- Job: in the steering of a radio-controlled camera car, it turns the servo's push into the movement of two tie rods.
- It swings 30° each way on a fixed steel post of 8 mm. A flat shoulder below and a 13 mm head above leave 26.6 mm between them.
- The datum is the post's axis at the lower shoulder, with x to the left, y to the rear and z up.
- Tie-rod balls: centres at x = ±12, y = -38, z = 21.3 mm.
- Servo-link ball: centre at x = 36, y = 0, z = 32.3 mm.
- Each ball has a 4 mm bore along z and a neck that ends 6 mm below its centre.
- The servo link pushes or pulls, roughly along y, with up to 193 N straight ahead. At full lock the servo's horn stands 41° round, which shortens its lever, and the link reaches 270 N, 27° off square to the arm.
- It works among grit and wet grass, without lubrication.
- 40 a year, with no money for moulds.

With two levels of arms and no mould to pay for, this is a printed piece, in PA12. The hub is 16 mm across and 26 mm long, which leaves 0.3 mm at each end, and its bore has 0.3 mm of play on the post.

Both tie-rod balls share one triangular plate, and the servo's ball has its own arm above it. Both are 10 mm thick, and each top face lies exactly where the balls' necks end. The 3.2 mm holes take 4 mm thread-forming screws, so there are no inserts to fit.

The servo arm is the one to check. At full lock 270 × cos 27° = 241 N acts square to it. At the hub's edge that has a lever of 28 mm, and the arm is 14 mm wide there: 6,750 / (10 × 14² / 6) = 21 MPa. The ball's centre also stands 11 mm above the arm's middle, and the twist adds about 7 MPa of shear at the same edge: √(21² + 3 × 7²) = 24 MPa. Printed PA12 breaks at about 48 MPa, twice that.

The part in OpenSCAD (millimetres):

```openscad
// Bellcrank. z = 0 lies in the hub's lower face, 0.3 above the post's lower shoulder.

$fn = 96;

PILOT = 0.8;  // hole for a thread-forming screw in nylon, as a part of its diameter
BALL_END_LENGTH = 12;  // small ball end
PLAY = 0.3;  // between printed faces that move
CRANK_HEIGHT = 26;
CRANK_POST_D = 8;
CRANK_TIE = [12, -38, 21];
CRANK_DRAG = [36, 0, 32];
eps = 0.01;

// The outline that a belt takes round circles [u, v, r].
module belt(circles) {
    hull()
        for (c = circles)
            translate([c[0], c[1]]) circle(c[2]);
}

function sided(point, side) = [point.x * side, point.y, point.z];

drop = BALL_END_LENGTH / 2;

difference() {
    union() {
        cylinder(d = 16, h = CRANK_HEIGHT);
        translate([0, 0, CRANK_TIE.z - drop - 10])
            linear_extrude(10)
                belt([[0, 0, 7.5], [-CRANK_TIE.x, CRANK_TIE.y, 5.5], [CRANK_TIE.x, CRANK_TIE.y, 5.5]]);
        translate([0, 0, CRANK_DRAG.z - drop - 10])
            linear_extrude(10)
                belt([[0, 0, 7.5], [CRANK_DRAG.x, 0, 5.5]]);
    }
    translate([0, 0, -eps])
        cylinder(d = CRANK_POST_D + PLAY, h = CRANK_HEIGHT + 2 * eps);
    for (at = [CRANK_TIE, sided(CRANK_TIE, -1), CRANK_DRAG])
        translate(at - [0, 0, 20])
            cylinder(d = 4 * PILOT, h = 20);
}
```
